Grit must be kept out of the lower bush of a prosthetic shock absorber. The tube is 33.9 mm across, hard anodised and lightly greased. It slides 10 mm and turns 20° either way at walking pace.

Take the collar's lower face as zero, upward positive. The collar has a groove 39 mm across from 1.5 to 3.5. Below the groove its opening is 36.8 mm, above it 34.6 mm.

At full stroke a clamp on the tube comes within 1 mm of the collar. The clamp's mouth is 36.5 mm wide at its edge and narrows to 35.8 at 2.8 mm depth, so whatever hangs below the collar has to fit in there. The piece should go in and out by hand. 1,000 a year, plus spares.

One ring of nitrile does it, since nitrile stands the grease and is soft enough to snap in by hand. Its foot fills the groove, 39 mm across and 2 mm high, and is wider than the 36.8 mm opening, so it stays in as the tube moves.

From the foot a conical lip reaches 2.8 mm below the collar, pointing down and inward. Its mouth is moulded at 33.2 mm, which the tube stretches by 0.7 mm, so it presses all round and scrapes dirt off as the collar comes down. The rest of the bore is 34.6 mm and clears the tube, so only the lip rubs.

At its tip the lip is 35 mm outside, and about 35.7 once stretched. At full stroke it dips 1.8 mm into the clamp's mouth, which is about 36 mm wide there. The mould parts at the back of the foot and at the end of the lip, so neither half is trapped.

The part in CadQuery (millimetres):

```python
"""Wiper."""

import cadquery as cq

COLLAR_H = 21.5
WIPER_NECK, WIPER_LIP = 36.8, 2.8
WIPER_D, WIPER_FROM, WIPER_W, LAND_D = 39, -20, 2, 34.6
LIP_BORE, LIP_D = 33.2, 35  # the wiper's lip, before the tube stretches it


def turned(section):
    """A section drawn as (radius, z), turned about z."""
    return cq.Workplane("XZ").polyline(section).close().revolve(360, (0, 0), (0, 1))


def make_wiper():
    """Its foot snaps into the collar's groove, and its lip presses on the tube.

    Here z = 0 is the underside of the foot, 1.5 above the collar's lower face. WIPER_FROM is that underside's place
    measured from the collar's seam with the housing, which lies COLLAR_H above the lower face.
    """
    face = -COLLAR_H - WIPER_FROM
    lip, tip = (LIP_BORE / 2, face - WIPER_LIP), (LIP_D / 2, face - WIPER_LIP)
    return turned([tip, (WIPER_NECK / 2, face), (WIPER_NECK / 2, 0), (WIPER_D / 2, 0), (WIPER_D / 2, WIPER_W),
                   (LAND_D / 2, WIPER_W), (LAND_D / 2, face), lip])


result = make_wiper()
```
